This is the first gear in a small toy's drive. It sits on a motor shaft of 2 mm with a knurl, which ends 9.5 mm from the motor's face, and turns a face gear of 28 teeth, module 0.5, in acetal. We want a reduction of 3.5.

The face gear's axis crosses the motor's line 14 mm from the motor's face. Its teeth lie between radii of 6.55 and 7.7 mm; their tips are 1.75 mm and their roots 2.75 mm from the motor's axis. A hub of 3.1 mm radius turns about the face gear's axis.

The motor gives 1 mN m at 7,500 rpm, and about 1.7 mN m when the toy is held. Indoor use, light grease. 200,000 a year.

28 teeth over 3.5 leaves 8 teeth here, on a pitch diameter of 4 mm. The tooth load is small: 1.7 mN m on a 2 mm radius is 0.85 N. Moulded nylon carries that, runs well against acetal, and needs no cutting.

Eight standard teeth would be badly undercut, so the profile is shifted outward by half a module. The tip diameter becomes 5.2 mm and the root 3.1 mm. That leaves 0.15 mm to the face gear's roots and 0.2 mm to its tips.

The bore is 1.94 mm, a 0.06 mm press on the shaft; the knurl stops it turning. Under the tooth roots 0.58 mm of nylon remains, which has to stretch about 3 % at the bore. The gear is 4.5 mm long. Pressed on flush with the shaft's end, it covers the face gear's teeth and stays 1.4 mm clear of the hub.

The part in FreeCAD (millimetres):

```python
"""Motor pinion. Z runs along the shaft, away from the motor; Z = 0 is the gear's inner end, 5 mm from the motor's face."""

import math
import FreeCAD as App
import Part
from FreeCAD import Vector


def polar(at, radius, degrees):
    return Vector(at[0] + radius * math.cos(math.radians(degrees)), at[1] + radius * math.sin(math.radians(degrees)), 0)


PIN_D = 2
MODULE = 0.5
PRESSURE_ANGLE = 20
BACKLASH = 0.08
MOTOR_TEETH = 8
DEDENDUM = 1.4
MOTOR_PINION_LONG = 4.5


def gear_face(teeth, shift, facing, addendum):
    """Involute teeth, one of which points along "facing"."""
    pitch = MODULE * teeth / 2
    base, root = pitch * math.cos(math.radians(PRESSURE_ANGLE)), pitch + MODULE * (shift - DEDENDUM)
    tip, low = pitch + addendum, max(base, root)
    involute = lambda r: math.sqrt((r / base) ** 2 - 1) - math.acos(base / r)
    thick = MODULE * (math.pi / 2 + 2 * shift * math.tan(math.radians(PRESSURE_ANGLE))) - BACKLASH
    half = lambda r: math.degrees(thick / (2 * pitch) + involute(pitch) - involute(max(r, base)))
    edges = []
    for k in range(teeth):
        at = lambda r, hand, tooth=k: polar((0, 0), r, facing + tooth * 360 / teeth + hand * half(r))
        flank = (low, (low + tip) / 2, tip)
        if root < base:
            edges.append(Part.LineSegment(at(root, -1), at(low, -1)).toShape())
        edges.append(Part.Arc(*(at(r, -1) for r in flank)).toShape())
        edges.append(Part.LineSegment(at(tip, -1), at(tip, 1)).toShape())
        edges.append(Part.Arc(*(at(r, 1) for r in flank[::-1])).toShape())
        if root < base:
            edges.append(Part.LineSegment(at(low, 1), at(root, 1)).toShape())
        edges.append(Part.LineSegment(at(root, 1), at(root, -1, k + 1)).toShape())
    return Part.Face(Part.Wire(edges))


pinion = gear_face(MOTOR_TEETH, 0.5, 0, 0.6).extrude(Vector(0, 0, MOTOR_PINION_LONG))
pinion = pinion.cut(Part.makeCylinder((PIN_D - 0.06) / 2, 30, Vector(0, 0, -15)))  # pressed onto the motor shaft's knurl

result = pinion
Part.show(result)
```
